A torch holder swivels about an upright axis at the end of a slide on a welding carriage. Design the upright it stands on. Heights are from its foot.

It is screwed sideways to the slide, through a 15 mm square spacer, by two M5 x 30 cap screws at heights 6 and 26. The threads behind the spacer are 9 mm deep. The swivelling block rests at height 41. It has a reamed 10 mm bore from below, and a cross sleeve inside it comes down to 11.5 mm above the block's underside. Two opposed M5 screws in the block point at the axis, 7 mm above its underside: one locks the swivel, the other must keep the block from lifting off while it turns.

The torch puts 15 N on it, 49 mm to the side. Spatter will land here. Quantity: 600 a year.

Spacer and screws suggest a square section, so I start from bright 15 mm square bar in free-cutting steel, and only the top is turned. The square's end is the shoulder on which the block rests.

The spigot is 9.96 mm in diameter and 11.3 mm long, which leaves 0.2 mm under the cross sleeve. At the height of the two screws it has a neck, 8 mm in diameter and 5.5 mm wide. An M5 tip fits into it: the locking screw presses on its floor, and the other, set just clear, catches on the collar above if the block is lifted.

Even if the neck took the whole moment, 15 N x 49 mm = 0.74 N m over 50 mm³ is 15 MPa.

The fixing holes are counterbored 7.5 mm deep. That hides the heads and leaves 30 - 7.5 - 15 = 7.5 mm of screw in the thread. The piece is blackened.

The model, in CadQuery:

```python
"""Post."""

import cadquery as cq

BOTH = (-1, 1)
CLEARANCE = {3: 3.4, 4: 4.5, 5: 5.5, 6: 6.6, 8: 9}  # ISO 273 medium
LEAD_IN = 0.3

POST, POST_L, STRUT_L, POST_SCREW_PITCH, POST_SINK = 15, 41, 32, 20, 7.5  # the strut is the square spacer
POST_SCREWS = [(STRUT_L + s * POST_SCREW_PITCH) / 2 for s in BOTH]
SPIGOT_D, SPIGOT_L, SPIGOT_NECK_D, SPIGOT_NECK_L, SWIVEL_SCREW_Z = 10, 11.3, 8, 5.5, 7

neck = POST_L + SWIVEL_SCREW_Z
neck_ring = (
    cq.Workplane("XY", origin=(0, 0, neck - SPIGOT_NECK_L / 2))
    .circle(POST / 2)
    .circle(SPIGOT_NECK_D / 2)
    .extrude(SPIGOT_NECK_L)
)

result = (
    cq.Workplane("XY")
    .box(POST, POST, POST_L, centered=(True, True, False))
    .faces(">Z")
    .workplane()
    .circle((SPIGOT_D - 0.04) / 2)
    .extrude(SPIGOT_L)
    .faces(">Z")
    .edges()
    .chamfer(LEAD_IN)
    .cut(neck_ring)
    .copyWorkplane(cq.Workplane("ZX", origin=(0, POST / 2, 0)))
    .pushPoints([(z, 0) for z in POST_SCREWS])
    .cboreHole(CLEARANCE[5], 9, POST_SINK)
)
```
